Four leads, two of 7 mm and two of 6 mm, pass along the roll axis of a robot's forearm, through a gear room full of grease. This part keeps leads and grease apart and turns with the forearm by ±200°. Its datum is a shoulder in the output hub: in front of it lies a recess 37 mm wide and 3.5 mm deep, behind it a 30 mm bore about 31 mm long. A fixed seal for a 30 mm shaft stands 124 to 131 mm behind the shoulder, and the part is pushed through its lip from the front. Between hub and seal a gear with a 33 mm bore spins round it at up to 50 turns a second. Its rear end carries a lead-guarding bush with an inner bead 0.4 mm high, 8.5 to 11 mm from that end. 400 a year.

The seal wants a smooth track and the hub a firm seat, so I turn the tube from C45 and grind both places.

Its track measures 29.9 mm, which leaves 1.5 mm all round inside the spinning gear. The bore is 25 mm, and the four leads lie in a bundle about 20 mm across.

At the front, 27 mm of the tube is ground to 30.04 mm and pressed into the hub. A collar, 36 × 3 mm, meets the shoulder and sets the tube's place. The overall length of 152 mm carries the rear end 18 mm past the seal, where the bush finds room.

That end goes through the seal first, so it has a taper 1.5 mm deep and 5 mm long to open the lip. A groove 0.4 mm deep takes the bush's bead. Its near flank is square and holds the bush. Its far flank is a 15° ramp, over which the lip rides out as the tube is pushed in.

The part in FreeCAD (millimetres):

```python
"""J4 guide tube. Its rear end lies on z = 0 and z runs forward; the hub's shoulder is at z = 149."""

import FreeCAD as App
import Part
from FreeCAD import Vector

LEAD_IN = 0.5  # chamfer on bores and spigots

J4_TUBE_SEAL = (30, 47, 7)
SEAL_LEAD = (1.5, 5)
J4_TUBE_COLLAR = (36, 3)
J4_TUBE_L = 152
J4_TUBE_BORE = 25
J4_TUBE_FITS = J4_TUBE_SEAL[0] - 0.1, J4_TUBE_SEAL[0] + 0.04  # the seal's track, and the press seat; tube and bore are both ground
J4_TUBE_SEAT = (J4_TUBE_L - 30, J4_TUBE_L - J4_TUBE_COLLAR[1])
BEAD_Z, BEAD_H, BEAD_PLAY, BEAD_GROOVE_RAMP = (8.5, 11), 0.4, 0.3, 1.5  # a bead in the bush snaps into the tube and holds when warm; the seal's lip rides out over the ramp
BEAD_GROOVE_R = J4_TUBE_FITS[0] / 2 - BEAD_H
BEAD_GROOVE = [
    (J4_TUBE_FITS[0] / 2, BEAD_Z[0] - BEAD_PLAY),
    (BEAD_GROOVE_R, BEAD_Z[0] - BEAD_PLAY),
    (BEAD_GROOVE_R, BEAD_Z[1]),
    (J4_TUBE_FITS[0] / 2, BEAD_Z[1] + BEAD_GROOVE_RAMP),
]
J4_TUBE = [
    (J4_TUBE_FITS[0] / 2 - SEAL_LEAD[0], 0),
    (J4_TUBE_FITS[0] / 2, SEAL_LEAD[1]),
    *BEAD_GROOVE,
    (J4_TUBE_FITS[0] / 2, J4_TUBE_SEAT[0]),
    (J4_TUBE_FITS[1] / 2, J4_TUBE_SEAT[0]),
    (J4_TUBE_FITS[1] / 2, J4_TUBE_SEAT[1]),
    (J4_TUBE_COLLAR[0] / 2 - LEAD_IN, J4_TUBE_SEAT[1]),
    (J4_TUBE_COLLAR[0] / 2, J4_TUBE_SEAT[1] + LEAD_IN),
    (J4_TUBE_COLLAR[0] / 2, J4_TUBE_L - LEAD_IN),
    (J4_TUBE_COLLAR[0] / 2 - LEAD_IN, J4_TUBE_L),
    (J4_TUBE_BORE / 2 + LEAD_IN, J4_TUBE_L),
    (J4_TUBE_BORE / 2, J4_TUBE_L - LEAD_IN),
    (J4_TUBE_BORE / 2, 0),
]


def turned(profile):
    """A turned piece, from corners (r, z)."""
    points = [Vector(r, 0, z) for r, z in profile]
    face = Part.Face(Part.makePolygon(points + points[:1]))
    return face.revolve(Vector(0, 0, 0), Vector(0, 0, 1), 360)


result = turned(J4_TUBE)
Part.show(result)
```
